On a robot's turntable, cables run across the deck beside a motor that stands in a round well. They need a cover against weld spatter. Datum: the swing axis and the deck, z = 0.

- The well is 330 mm in radius. The cover must leave it open, so that the motor lifts out with the cover in place.
- A rolled wall, 332 mm in outside radius, stands round the well from 119° to 282° and will be welded to the cover. The cables pass to the motors through its window, 120 mm wide at 132° and from z = 20 to 150 mm. The highest cable reaches z = 126 mm.
- Four spacers with M8 threads end at z = 213 mm, at (10, -500), (-300, -450), (-420, -200) and (-400, 330).
- The deck ends at 641 mm radius. Keep behind x = 120 mm, where the shoulder stands.
- With the arm right back and the forearm level, the elbow motor's mount comes down to z = 171 mm over the deck's rear, at x = -496 mm and y = 300 mm.
- Fitters take it off to reach the cables.
- It is painted, and turns with the robot. 600 a year.

Fitters lift this off by hand, so I want it light and in one piece: a tray of 2.28 mm 5052 sheet, upside down over the cables. That alloy folds without cracking and welds well to the inner wall.

The top rests on the four spacers and has a 9 mm hole over each. Its inner edge is cut to the well's 330 mm radius. Six straight sides are folded down, from one end of the rolled wall round to the other. Below its bends each side runs on to the next, and the five corners are welded shut before painting: sides that stopped where their bends end would leave slits of 3 to 4 mm, and spatter gets in there. I also ask the rolled wall's designer to run it from 117° to 283.5°. From 119° to 282° it would stop 9 and 7 mm short of the skirt; the longer wall passes the skirt's ends about 1 mm off, and a weld closes that. Straight folds need no forming tool, and the cut corner at the rear keeps the outline on the round deck.

The skirt is 144 mm high and ends 1 mm above the deck. The cover therefore sits on its spacers and doesn't rattle on the casting. At the corners each fold stops 0.5 mm short of the flat top's corner, so the bends don't tear.

The top stands at 145 mm, so the elbow motor's mount, which comes down to 171 mm, passes 26 mm above it. On spacers that end at 213 mm the top would be at 215 mm, and the mount would hit it by over 40 mm. I therefore ask for spacers 70 mm shorter, 140 mm long, and for a rolled wall 70 mm shorter too: both then end at z = 143 mm, under the top, which clears the highest cable by 17 mm.

The cables run through the wall's window, and a closed one would hold the cover down until they are unplugged and drawn out. I ask the wall's designer for a notch instead, as wide as the window, open at the wall's lower edge and ending at z = 133 mm. That is 7 mm above the highest cable and leaves 10 mm of wall over the notch, and the cover lifts off over the cables. The model below is the tray alone, without the rolled wall.

CAD program (CadQuery, mm):

```python
"""Turntable cover."""

import math
import cadquery as cq

SHEET = 2.28
BEND_R = 2.28
CLEARANCE = {3: 3.4, 4: 4.5, 5: 5.5, 6: 6.6, 8: 9, 10: 11, 12: 13.5, 16: 17.5, 20: 22}
DECK = 590
PAD_HIGH = 3
WELL_R = 330
COVER = [(78, -324), (78, -572), (-286, -572), (-474, -392), (-474, 396), (-188, 396), (-152, 298)]  # both ends stop about 1 short of the rolled wall, to be welded
COVER_GAP = 1
COVER_PILLARS, COVER_PILLAR = [(10, -500), (-300, -450), (-420, -200), (-400, 330)], 140  # low enough for the elbow motor's mount to pass 26 above the top
PAD = DECK + PAD_HIGH
COVER_TOP = PAD + COVER_PILLAR + SHEET
BEND_OUTER = BEND_R + SHEET


def inset(points, by):
    """A counter-clockwise polygon with its sides moved inward, each by its own distance."""
    lines = []
    for a, b, d in zip(points, points[1:] + points[:1], by):
        u = (cq.Vector(*b) - cq.Vector(*a)).normalized()
        lines.append((cq.Vector(*a) + cq.Vector(-u.y, u.x) * d, u))
    corners = []
    for (p, u), (q, v) in zip(lines[-1:] + lines[:-1], lines):
        corner = p + u * ((q - p).cross(v).z / u.cross(v).z)
        corners.append((corner.x, corner.y))
    return corners


def folded_side(a, b, wall):
    """A bend and the wall above it, along the floor's edge from a to b."""
    along = (b - a).normalized()
    outward = cq.Vector(along.y, -along.x)
    s = math.sqrt(0.5)
    return (
        cq.Workplane(cq.Plane(b, outward, along * -1))
        .moveTo(0, 0)
        .threePointArc((BEND_OUTER * s, BEND_OUTER * (1 - s)), (BEND_OUTER, BEND_OUTER))
        .lineTo(BEND_OUTER, wall)
        .lineTo(BEND_R, wall)
        .lineTo(BEND_R, BEND_OUTER)
        .threePointArc((BEND_R * s, BEND_OUTER - BEND_R * s), (0, SHEET))
        .close()
        .extrude((b - a).Length)
    )


def make_turntable_cover():
    """It lies on its back, with the skirt up: z = 0 is the top's outer face, and y is reversed. DECK counts from the robot's floor."""
    skirt = COVER_TOP - DECK - COVER_GAP
    corners = [(x, -y) for x, y in COVER + [(-250, 200), (0, -318)]]
    walls = [skirt] * (len(COVER) - 1) + [0] * 3  # the height of the wall after each corner

    # the part that stays flat
    floor = inset(corners, [BEND_OUTER if wall else 0 for wall in walls])
    cover = (
        cq.Workplane("XY")
        .polyline(floor).close()
        .extrude(SHEET)
        .cut(cq.Workplane("XY").circle(WELL_R).extrude(SHEET))
        .cut(
            cq.Workplane("XY")
            .pushPoints([(x, -y) for x, y in COVER_PILLARS])
            .circle(CLEARANCE[8] / 2)
            .extrude(SHEET)
        )
    )

    # each bend starts and ends 0.5 short of a neighbour's corner
    relief = 0.5
    for start, end, wall in zip(floor, floor[1:] + floor[:1], walls):
        if wall:
            a, b = cq.Vector(*start), cq.Vector(*end)
            along = (b - a).normalized()
            cover = cover.union(folded_side(a + along * relief, b - along * relief, wall))

    # Below their bends, neighbouring sides run on until they meet, and are welded. The weld also fills the small hole between the bends.
    rim = (
        cq.Workplane("XY", origin=(0, 0, BEND_OUTER))
        .polyline(corners).close()
        .polyline(inset(corners, [SHEET] * len(corners))).close()
        .extrude(skirt - BEND_OUTER)
    )
    welds = (
        cq.Workplane("XY", origin=(0, 0, BEND_OUTER))
        .pushPoints(corners[1:len(COVER) - 1])
        .circle(10)
        .extrude(skirt - BEND_OUTER)
    )
    return cover.union(rim.intersect(welds))


result = make_turntable_cover()
```
